This piece closes a window robot from below, carries two disc drives and forms the lower half of the suction chamber (3.45 kPa). Datum: the glass under the middle, z upward.

- Disc axes: (±73, 0). On each: bearing 16 across, z 14.7 to 19.7; gear 61.6 across, z 16.4 to 24.4.
- Gear pins, 3 mm: (39, -7.5) and (-39, 7.5), feet at z 12, tops in the lid, pushed by up to 60 N.
- Motors, 27.7 across: axis z 39, at x 59.4, y 11 to 49, and turned by 180° at the other end.
- Turning discs below: cups 88.6 across, floor z 9.6, rims z 20. A rubber lip, glued under the floor round each well, trails on each rim.
- Lid: z 31, on a gasket squeezed to 1 mm.
- Cover: z 34, 64 mm round the axes.
- Worm cradles: z 26.8, screwed down at (44.7, -19.5) and (38.7, 5.5), and turned by 180° at the other end.
- Side board: z 31, screwed down at (-19.5, -53.5) and (13.5, -53.5). Its receiver looks down through a lens, 10 across and 0.5 thick, at (4, -53.5).
- A 5 mm rope pulls 600 N along +y at mid-length.

Air must bypass the gears. Damp, 40 °C. 60,000 a year.

One ABS moulding, with a 2 mm floor at z 22.5, does all of this, though only a pull test can show that it holds the rope in a fall. Under each axis a well hangs to z 13.5 inside the disc's cup, because the bearing sits lower than the floor. Five curved ports and a smaller one let air into each well, and a wall round each gear room sends it past the gears.

The pins stand 79.5 mm apart. Moulding shrinkage can shift that by 0.13 mm, too much for pins that must also enter the lid. So bearing seats (15.92), pin holes (2.96) and the lid's two locating pegs are finished in one clamping.

The rope gets an eye on the side: a 7 mm hole in a bar of 6 x 10 mm, which reaches out to y 77.5. Two gussets lead its pull into the floor. Bent as a ring of 6.5 mm mean radius, the bar sees 600 x 6.5 / π = 1240 N mm, which is about 24 MPa on its rounded section of 51 mm³. ABS yields at about 40 MPa, and nearer 35 at 40 °C. A bar of 4.4 mm would see about 40 MPa, and could break in a fall. So thick a bar can hide voids, and a pull test, which also tries the gussets and the floor, still comes first.

CAD program (build123d, mm):

```python
"""Chassis."""

from math import cos, radians, sin, sqrt, tan
from build123d import *

WALL = 2
DRAFT = 0.7
PILOT, CLEAR, BOSS = 2.3, 3.3, 6  # for ISO 7049 ST2.9 tapping screws
CUT = Mode.SUBTRACT
DISC_X, SHELL_R = 73, 64
FLOOR_Z = 22.5
SEAM_Z = 34
POST_R, POST_Z = 55.5, 40  # cover screws
ROPE_Y, ROPE_Z, ROPE_D, ROPE_BAR, ROPE_H = 68, 28.5, 7, 6, 10  # eye for the safety rope, on the far side
SPUR_M, PINION_TEETH, PINION_SHIFT, GEAR_TEETH = 0.8, 11, 0.4, 75
WORM_M, WORM_STARTS, WHEEL_TEETH, HELIX = 0.6, 2, 57, 12  # normal module; worm and wheel are right-handed
WORM_D, WHEEL_D = WORM_STARTS * WORM_M / sin(radians(HELIX)), WHEEL_TEETH * WORM_M / cos(radians(HELIX))
SPUR_CENTRES = SPUR_M * ((PINION_TEETH + GEAR_TEETH) / 2 + PINION_SHIFT) + 0.08
CLUSTER_Y = -7.5
CLUSTER_X = -sqrt(SPUR_CENTRES**2 - CLUSTER_Y**2)
MOTOR_X = CLUSTER_X + (WHEEL_D + WORM_D) / 2 + 0.05
MOTOR_Z = 39
MOTOR_D = 27.7
CRADLE_Y = (34, 44)
GEAR_Z = 16.4
PIN_D = 3
PIN_Z = 12
PIN_HOLE_D = PIN_D - 0.04
WORM_CRADLE_Z = 26.8
WORM_CRADLE_HOLES = [(-28.3, -19.5), (-34.3, 5.5)]
BEARING_D = 16
BEARING_W = 5
LOW_BEARING_Z = 14.7
SEAT_D = BEARING_D - 0.08  # cut after moulding, in one set-up with the gear pins' holes and the lid's pegs
WELL_R = 41
WELL_Z = 13.5
SEAT_Z = 30
LID_Z = 31
PLENUM_R = 39
DUCT = (-65, 0, -40, 29)
POCKET_W = 29
POCKET_Y = 54.5
GEAR_ROOM_R = 31.6
WHEEL_ROOM_R = 18.8
PORT_R, PORT_W, PORT_ARC, PORT_ANGLES = 37.3, 6, 28, (-110, -66, -22, 22, 66)
NEAR_PORT = [(-30.7, 14, 1.2), (-30.7, 26.2, 0.8), (-38, 13.8, 1.2)]
NOTCH_Y, NOTCH_Z = 51.6, 27.6  # motor leads, under the gasket
BLEED_Y, BLEED_W, BLEED_Z = 22, 2, 27.5  # notch under the gasket, where each motor's cooling air leaves
LID_SCREW_R = 47.5
PEG_D = 3
PEG_H = 2.4
SIDE_BOARD_AT = (-3, -53.5, 31)
SIDE_HOLES = [(-16.5, 0), (16.5, 0)]
SIDE_EYE = (7, 0)
LENS_D = 10
LENS_T = 0.5


def polar(r, angle, x=0):
    return x + r * cos(radians(angle)), r * sin(radians(angle))


def both_ends(points):
    return [*points, *[(-x, -y) for x, y in points]]


ENDS = [Location((-DISC_X, 0, 0), (0, 0, 180)), Location((DISC_X, 0, 0))]  # disc A, disc B
COVER_SCREWS = both_ends([*[polar(POST_R, a, DISC_X) for a in (-45, 0, 45)], (28, -POST_R)])
LID_SCREWS = both_ends([*[polar(LID_SCREW_R, a, DISC_X) for a in (-100, -36, 22, 80)], polar(46.5, 52), (40, -47)])
LID_PEGS = both_ends([polar(LID_SCREW_R, -62, DISC_X)])
SIDE_SCREWS = [(x + SIDE_BOARD_AT[0], y + SIDE_BOARD_AT[1]) for x, y in SIDE_HOLES]
LENS_AT = SIDE_BOARD_AT[0] + SIDE_EYE[0], SIDE_BOARD_AT[1]


def outline(corners, plane=Plane.XY):
    """A closed sketch through (u, v) or (u, v, corner radius)."""
    with BuildSketch(plane) as sketch:
        with BuildLine():
            Polyline(*[c[:2] for c in corners], close=True)
        make_face()
        for u, v, radius in (c for c in corners if len(c) == 3):
            fillet(sketch.vertices().sort_by_distance((u, v, 0))[0], radius)
    return sketch.sketch


def turned(corners):
    """A section (r, z) revolved about z."""
    with BuildPart() as part:
        revolve(outline(corners, Plane.XZ), Axis.Z)
    return part.part


def oval(corners):
    """A section (r, z) run round both disc axes and along the straights between them."""
    with BuildPart() as part:
        for way in (1, -1):
            section = outline(corners, Plane((way * DISC_X, 0, 0), x_dir=(0, -way, 0), z_dir=(-way, 0, 0)))
            revolve(section, Axis((way * DISC_X, 0, 0), (0, 0, 1)), 180)
            extrude(section, 2 * DISC_X, dir=(-way, 0, 0))
    return part.part


def pin(d, z0, z1, draft=DRAFT):
    """A boss or core pin, d across at z0, that narrows toward z1."""
    return turned([(0, z0), (d / 2, z0), (d / 2 - abs(z1 - z0) * tan(radians(draft)), z1), (0, z1)])


def pilot(mouth, end):
    """A deep cored hole for a tapping screw."""
    return pin(PILOT + 0.1, mouth, end, 0.6)


def drafted(sketch, height, angle):
    """A flat sketch extruded along z (down, if height is negative), narrowing by angle."""
    base = Plane((0, 0, sketch.face().center().Z), z_dir=(0, 0, height))
    with BuildPart() as part:
        extrude(sketch, abs(height), dir=base.z_dir)
        if angle:
            draft(part.faces().sort_by(Axis.Z)[1:-1], base, angle)
    return part.part


def block(x0, x1, y0, y1, z0, z1, radius=0, draft=DRAFT):
    """A rib, pad or pocket, x0..x1 by y0..y1 at z0, that narrows toward z1."""
    with BuildSketch(Plane(((x0 + x1) / 2, (y0 + y1) / 2, z0))) as plan:
        RectangleRounded(x1 - x0, y1 - y0, radius) if radius else Rectangle(x1 - x0, y1 - y0)
    return drafted(plan.sketch, z1 - z0, draft)


def vane(points, width, z):
    """A curved slot, width across, through three (r, angle)."""
    with BuildSketch(Plane.XY.offset(z)) as sketch:
        with BuildLine(mode=Mode.PRIVATE) as line:
            ThreePointArc(*[polar(*p) for p in points])
        SlotArc(line.edge(), width)
    return sketch.sketch


def wheel_room(grow, z0, z1, draft=DRAFT):
    return Pos(CLUSTER_X, CLUSTER_Y) * pin(2 * (WHEEL_ROOM_R + grow), z0, z1, draft)


def gear_room(grow, z0, z1):
    """One drive's room as a drafted solid."""
    with BuildPart() as room:
        add([pin(2 * (GEAR_ROOM_R + grow), z0, z1), wheel_room(grow, z0, z1)])
        add(block(MOTOR_X - POCKET_W / 2 - grow, MOTOR_X + POCKET_W / 2 + grow, 0, POCKET_Y + grow, z0, z1, 2 + grow))
    return room.part


def air_room(grow, z0, z1):
    """The plenum and both ducts as a drafted solid."""
    x0, x1, y0, y1 = DUCT
    with BuildPart() as room:
        add(pin(2 * (PLENUM_R + grow), z0, z1))
        with Locations(*ENDS):
            add(block(x0 - grow, x1 + grow, y0 - grow, y1 + grow, z0, z1, 6 + grow))
    return room.part


def motor_can():
    return pin(MOTOR_D, 0, 60, 0).moved(Location((MOTOR_X, 0, MOTOR_Z), (-90, 0, 0)))


def rope_eye():
    """A loop of rounded section on the band. The rope, which the user knots to it, is left out."""
    r0, r1, low, high = ROPE_D / 2, ROPE_D / 2 + ROPE_BAR, ROPE_Z - ROPE_H / 2, ROPE_Z + ROPE_H / 2
    bar = [(r0, ROPE_Z), (r0 + 0.1, low, 1.8), (r1 - 0.1, low, 1.8), (r1, ROPE_Z), (r1 - 0.1, high, 1.8), (r0 + 0.1, high, 1.8)]
    with BuildPart() as eye:
        section = outline(bar, Plane.XZ.offset(-ROPE_Y))
        revolve(section, Axis((0, ROPE_Y, 0), (0, 0, 1)), 180)
        extrude(section, ROPE_Y - SHELL_R + WALL, dir=(0, -1, 0))
        extrude(section.mirror(Plane.YZ), ROPE_Y - SHELL_R + WALL, dir=(0, -1, 0))
        extrude(outline([(SHELL_R - 1.1, low + 1), (SHELL_R - 0.7, low + 1), (SHELL_R + 0.4, ROPE_Z), (SHELL_R + 0.2, SEAM_Z),
                         (SHELL_R - 1.1, SEAM_Z)], Plane.YZ), r1, both=True)
        # Gussets lead the pull of both legs into the floor
        gusset = extrude(outline([(49, FLOOR_Z + 1), (SHELL_R - WALL, FLOOR_Z + 1), (SHELL_R - WALL, SEAM_Z), (59.5, SEAM_Z),
                                  (49, FLOOR_Z + WALL)], Plane.YZ), 10, both=True, mode=Mode.PRIVATE)
        add([gusset & block(x - 0.9, x + 0.9, 45, SHELL_R, FLOOR_Z + 1, SEAM_Z) for x in (-(r0 + r1) / 2, (r0 + r1) / 2)])
    return eye.part


inner, well_floor = FLOOR_Z + WALL, WELL_Z + WALL
with BuildPart() as chassis:
    add(oval([(0, FLOOR_Z), (SHELL_R - 0.6, FLOOR_Z, 1.5), (SHELL_R, SEAM_Z), (62.8, SEAM_Z), (62.7, SEAM_Z + 1.8),
              (61.7, SEAM_Z + 1.8), (61.4, inner, 0.8), (0, inner)]))
    add(rope_eye())
    # Suction chamber: a seat for the gasket, and a well under each output gear
    add(air_room(WALL + 0.2, inner, SEAT_Z))
    with Locations(*ENDS):
        add([pin(2 * (WELL_R + WALL + 0.2), inner, SEAT_Z), gear_room(WALL + 0.2, inner, SEAT_Z),
             pin(2 * (WELL_R + WALL), FLOOR_Z, WELL_Z)])
    # A wall shuts each gear room off from the air, which goes round it
    well = pin(2 * WELL_R, SEAT_Z, well_floor)
    air = air_room(0, SEAT_Z, inner) + [end * well for end in ENDS]
    add(air - [end * gear_room(WALL + 0.2, WELL_Z + 1, SEAT_Z) for end in ENDS], mode=CUT)
    cradles = [block(MOTOR_X - 16, MOTOR_X + 16, y - 1, y + 1, WELL_Z + 1, SEAT_Z - 0.4) - motor_can() for y in CRADLE_Y]
    gears = (gear_room(0, SEAT_Z, well_floor) & (well + block(-60, 20, -40, 60, inner, SEAT_Z, draft=0))) - cradles
    with BuildSketch(Plane.XY.offset(WELL_Z), mode=Mode.PRIVATE) as ports:
        for angle in PORT_ANGLES:
            add(vane([(PORT_R, angle + k * PORT_ARC / 2) for k in (-1, 0, 1)], PORT_W, 0))
        add(outline(NEAR_PORT))
    with Locations(*ENDS):
        add([gears, extrude(ports.sketch, WALL, dir=(0, 0, 1), mode=Mode.PRIVATE)], mode=CUT)
        # Seat for the lower bearing
        top = LOW_BEARING_Z + BEARING_W
        add(pin(BEARING_D + 4.4, WELL_Z + 1, top))
        add(turned([(0, WELL_Z), (7, WELL_Z), (7, LOW_BEARING_Z), (SEAT_D / 2, LOW_BEARING_Z), (SEAT_D / 2, top - 0.4),
                    (BEARING_D / 2 + 0.4, top), (0, top)]), mode=CUT)
        # Boss for the cluster gear's pin
        with Locations((CLUSTER_X, CLUSTER_Y)):
            add(turned([(0, PIN_Z - 1.4), (3.5, PIN_Z - 1.4), (3.6, WELL_Z + 1), (3.5, GEAR_Z - 0.1), (0, GEAR_Z - 0.1)]))
            add(turned([(0, PIN_Z), (PIN_HOLE_D / 2, PIN_Z), (PIN_HOLE_D / 2, GEAR_Z - 0.4), (PIN_D / 2 + 0.3, GEAR_Z),
                        (0, GEAR_Z)]), mode=CUT)
        # Posts for the worm's cradle, and a peg that keeps the motor from turning
        with Locations(*WORM_CRADLE_HOLES):
            add(pin(BOSS, WELL_Z + 1, WORM_CRADLE_Z))
            add(pilot(WORM_CRADLE_Z, well_floor + 1), mode=CUT)
        add(block(MOTOR_X - 1.5, MOTOR_X + 1.5, CRADLE_Y[1] - 0.7, CRADLE_Y[1] + 0.7, inner - 1, inner + 2.3))
    # Notches that the motors' leads fill
    for x, y in ((DISC_X + MOTOR_X - POCKET_W / 2 - 1, NOTCH_Y), (-DISC_X - MOTOR_X - POCKET_W / 2 - 1, -NOTCH_Y)):
        add(block(x - 3, x + 3, y - 0.66, y + 0.66, SEAT_Z + 1, NOTCH_Z - 0.6), mode=CUT)
    # Through a notch in the wall beside each motor, the fan draws a little air over it
    x = MOTOR_X - POCKET_W / 2 - 1
    with Locations(*ENDS):
        add(block(x - 2, x + 2, BLEED_Y - BLEED_W / 2, BLEED_Y + BLEED_W / 2, BLEED_Z, SEAT_Z + 1, draft=-DRAFT), mode=CUT)
    # Bosses, posts, the pegs that locate the lid, and a seat for the receiver's lens
    with Locations(*LID_SCREWS, *SIDE_SCREWS):
        add(pin(BOSS, inner - 1, LID_Z))
        add(turned([(0, inner - 0.4), (PILOT / 2, inner - 0.4), (PILOT / 2, LID_Z - 0.4), (PILOT / 2 + 0.4, LID_Z), (0, LID_Z)]),
            mode=CUT)
    with Locations(*LID_PEGS):
        add(turned([(0, inner - 1), (2.1, inner - 1), (2, LID_Z), (PEG_D / 2, LID_Z), (PEG_D / 2, LID_Z + PEG_H),
                    (PEG_D / 2 - 0.6, LID_Z + 3.6), (0, LID_Z + 3.6)]))
    with Locations(*COVER_SCREWS):
        add(pin(9.6, inner - 1, POST_Z))
        add(pin(6.5, FLOOR_Z, POST_Z - WALL), mode=CUT)
        add(pin(CLEAR, POST_Z - WALL, POST_Z, 0), mode=CUT)
    with Locations(LENS_AT):
        add([pin(LENS_D - 3, FLOOR_Z, inner, 0), pin(LENS_D + 0.4, inner - LENS_T, inner, 0)], mode=CUT)

result = chassis.part
```
